Turned 90° by a 5 mm double-bit key, this part swings the cam that holds a cabinet door shut, and it must let no water through (IP65). From the door's outer face, the lock body has a well from 5 mm in front to 7 mm behind, 18.4 mm wide at its mouth and 17.6 mm at its floor, and then a 12 mm bore that ends 21.3 mm behind, with an O-ring of 9.5 mm bore and 1.5 mm cord to seal it; the cam, 4.76 mm thick with an 8 mm square hole, has its front face 21.5 mm behind. The key needs a 4.9 mm pin, a 10 mm round space and 3.2 mm slots, all 7 mm deep, and applies 1.5 N m; the cam may pull inward with 550 N, and 2,000 panels a year use two each.

The key's socket, with its pin and slots, would be slow to mill, so the spindle is die cast in zinc. The shank is cast with stock, and its journal, groove and thread are cut in one chucking. Chrome plating follows.

The 16.5 mm head bears on the well's floor and takes the cam's pull. It keeps 0.5 mm from the wall there, and its top lies 1 mm below the well's mouth. The 7 mm socket leaves a base 4 mm thick.

The journal is 11.9 mm in the 12 mm bore. Its groove is 9.6 mm across and 2 mm wide, which squeezes the O-ring from 1.5 to 1.2 mm, or 20%. That seals, and its friction also holds the lock where the key leaves it.

The 7.9 mm square is 0.2 mm shorter than the cam is thick, so an M5 screw clamps the cam against the journal's shoulder. A cored hole 18 mm deep keeps the shank from being a solid lump, and takes the thread.

The part in CadQuery (millimetres):

```python
"""Lock spindle."""

import math
import cadquery as cq

DEPTH = 200
SHEET = 1.52
BODY_DEPTH = 180
LOCK_D = 22
LOCK_SHAFT = 12
LOCK_SQUARE = 8
LOCK_FLOOR = -7
LOCK_GROOVE = -11
SPINDLE_D, SPINDLE_HEAD_D, SPINDLE_HEAD_T, SPINDLE_TOP, SPINDLE_CHAMFER = LOCK_SHAFT - 0.1, 16.5, 4, 4, 0.5
KEY_PIN_D, KEY_RING_D, KEY_SLOT_W = 4.9, 10, 3.2  # socket for the double-bit key 5, DIN 43668: pin, room for its tube and for its bits
GROOVE_D, GROOVE_W = 9.6, 2  # squeezes the O-ring by 20%
SPINDLE_THREAD, SPINDLE_DRILL, SPINDLE_CORE = (5, 10), (4.2, 12.5), (4, 18)  # across and deep
CAM_T = 4.76
CAM_Z = BODY_DEPTH - SHEET - DEPTH  # the cam bears behind the body's flange
SPINDLE_END = CAM_Z - CAM_T + 0.2
FINE_DRAFT = 0.5


def level(z):
    return cq.Workplane("XY", origin=(0, 0, z))


def lean(height, draft):
    """What a drafted size loses, both sides together."""
    return 2 * height * math.tan(math.radians(draft))


def spindle_casting():
    """The key's tube goes over the pin, and its bits into the two slots."""
    deep = SPINDLE_TOP - LOCK_FLOOR - SPINDLE_HEAD_T
    socket_floor = SPINDLE_TOP - deep
    head_top_d = SPINDLE_HEAD_D - lean(SPINDLE_TOP - LOCK_FLOOR, 1.5)
    ring_top_d = KEY_RING_D + lean(deep, 1.5)
    slot_top_w = KEY_SLOT_W + lean(deep, 1.5)

    body = (
        cq.Workplane("XZ")
        .polyline([
            (0, CAM_Z),
            (SPINDLE_D / 2, CAM_Z),
            (SPINDLE_D / 2, LOCK_FLOOR),
            (SPINDLE_HEAD_D / 2, LOCK_FLOOR),
            (head_top_d / 2, SPINDLE_TOP),
            (ring_top_d / 2, SPINDLE_TOP),
            (KEY_RING_D / 2, socket_floor),
            (0, socket_floor),
        ])
        .close()
        .revolve(360, (0, 0, 0), (0, 1, 0))
    )
    slots = (
        cq.Workplane("XZ")
        .polyline([
            (-KEY_SLOT_W / 2, socket_floor),
            (KEY_SLOT_W / 2, socket_floor),
            (slot_top_w / 2, SPINDLE_TOP),
            (-slot_top_w / 2, SPINDLE_TOP),
        ])
        .close()
        .extrude(LOCK_D / 2, both=True)
    )
    pin = level(socket_floor).circle(KEY_PIN_D / 2).extrude(deep, taper=1.5)
    body = body.cut(slots).union(pin)

    # the inside corners of the socket floor, without the slots' open ends
    reach = SPINDLE_HEAD_D / 2 - 1.25
    body = body.edges(
        cq.selectors.BoxSelector(
            (-reach, -reach, socket_floor - 0.01), (reach, reach, socket_floor + 0.01)
        )
    ).fillet(0.3)

    profile = cq.Sketch().rect(LOCK_SQUARE - 0.1, LOCK_SQUARE - 0.1).vertices().fillet(1)
    square = (
        cq.Workplane("XY")
        .placeSketch(profile)
        .extrude(CAM_Z - SPINDLE_END, taper=FINE_DRAFT)
        .rotate((0, 0, 0), (1, 0, 0), 180)
        .translate((0, 0, CAM_Z))
    )
    core = level(SPINDLE_END).circle(SPINDLE_CORE[0] / 2).extrude(SPINDLE_CORE[1], taper=1.5)
    return body.union(square).cut(core)


drill, depth = SPINDLE_DRILL
spindle = spindle_casting()
spindle = spindle.edges(cq.selectors.NearestToPointSelector((0, 0, CAM_Z))).chamfer(SPINDLE_CHAMFER)

groove = (
    level(LOCK_GROOVE)
    .circle(GROOVE_D / 2 + 2)
    .circle(GROOVE_D / 2)
    .extrude(GROOVE_W / 2, both=True)
)
floor = SPINDLE_END + depth
drilling = (
    cq.Workplane("XZ")
    .polyline([(0, SPINDLE_END), (drill / 2, SPINDLE_END), (drill / 2, floor), (0, floor + 0.3 * drill)])
    .close()
    .revolve(360, (0, 0, 0), (0, 1, 0))
)
thread = level(SPINDLE_END).circle(SPINDLE_THREAD[0] / 2).extrude(SPINDLE_THREAD[1])

result = spindle.cut(groove).cut(drilling).cut(thread)
```
